- One of eight parallel bars that form a shelf in a bathroom cabinet.
- The bars run from front to back at 40 mm pitch, between posts 306 mm apart.
- Each end lies on a ledge 8 mm wide and 6 mm below the rail's top. The ledges are 307 mm apart, and the walls behind them 323 mm.
- The shelf's surface must be level with the rails.
- A shelf carries 100 N, spread over its bars, and may sag by 2 mm.
- Water must drain and damp air rise, but nothing 20 mm across may fall through.
- Bare hands and towels rub over it daily.
- 24 per cabinet: 240,000 a year.

At 240,000 a year the bar must come straight from strip: laminated bamboo, planed to one section with eased edges and cross-cut square to 323 mm. It needs no tenon or hole, because the ledges carry it and glue only keeps it in place.

A width of 25 mm leaves gaps of 15 mm, safely under 20 mm yet open to water and air. The outer bars end 0.5 mm short of the posts. The thickness of 6 mm brings the top level with the rails.

Each bar carries 12.5 N. With E at 10 GPa the sag is 5 x 12.5 x 307³ / (384 x 10,000 x 450) = 1.05 mm, and the bending stress 480 / 150 = 3.2 MPa. At 4 mm thick it would sag 3.5 mm and fail. The 1 mm edge radius keeps it smooth against skin and towels.

The model, in FreeCAD:

```python
"""Slat."""

import FreeCAD as App
import Part
from FreeCAD import Vector

DEPTH = 340
EASE = 1
POST = 27
POST_Y = (DEPTH - POST) / 2
RAIL_T = 15
RAIL_OUT = 4.5  # from the middle of the posts outward to the middle of the rail
RAIL_Y = POST_Y + RAIL_OUT
LEDGE = 8  # the rebate that carries the slats
SLAT_W = 25
SLAT_T = 6
SLAT_L = 2 * (RAIL_Y + LEDGE) - RAIL_T

slat = Part.makeBox(SLAT_W, SLAT_L, SLAT_T, Vector(-SLAT_W / 2, -SLAT_L / 2, -SLAT_T / 2))
long_edges = [e for e in slat.Edges if abs(e.Length - SLAT_L) < 1e-6]
result = slat.makeFillet(EASE, long_edges)
Part.show(result)
```
